This cloth panel covers the little finger's knuckle on a powered glove, between the back of the hand and the next panel. 20,000 a year.

Take the middle of the front seam as zero. The next panel laps over yours there by 6 mm. The back of the hand ends 26.1 mm behind zero and needs another 6 mm of lap. The finger's cross-section is an arch, 24 mm wide and 9.5 mm high outside. Seats of 4.6 x 12.2 mm are tacked on top at zero and 17.4 mm behind it, and lift with up to 12 N each.

A line that can't stretch is stitched along both lower edges, level with the joint, together with an edging. No other panel joins there. When the fist closes, the cloth must grow by 44% between its seams and spring back, without widening.

The 44% growth settles the cloth: a foam-laminated knit, 1.5 mm thick, cut so that its 60% stretch runs along the finger and its firm direction across. Turned the other way, it would widen and let the seats rock.

The panel curves only one way, so it is die-cut flat as a rectangle of about 35 x 33 mm and takes its arch when sewn. No heat-shaping is needed.

Its length is the 26.1 mm span, plus 6 mm under the back of the hand and 3 mm past the middle of the front seam. The lower edges end at the seam line with no allowance, since no panel joins them.

The front lap lies under a seat, so the tack there goes through both layers.

CAD program (CadQuery, mm):

```python
"""Little back."""

import cadquery as cq

STEP = 17.4  # from seat to seat
CLOTH = 1.5
SEAM = 6  # every seam is lapped by this allowance
FINGER_STALL = (24, 9.5, 12, 8.5, 22)  # 67 round inside
KNUCKLE_BACKS = {"Little back": 1.5 * STEP}

name = "Little back"

width, depth, _, radius, _ = FINGER_STALL
start, end = -KNUCKLE_BACKS[name] - SEAM, SEAM / 2


def pad(inset=0.0):
    """The solid shape of a stall's panel. Inset by the cloth, it is the room for the finger."""
    return (
        cq.Workplane("XY", origin=(start, 0, 0))
        .box(end - start, width - 2 * inset, depth - inset, centered=(False, True, False))
        .edges("|X and >Z")
        .fillet(radius - inset)
    )


# A back has one panel for each joint, lapped under a seat
result = pad().cut(pad(CLOTH))
```
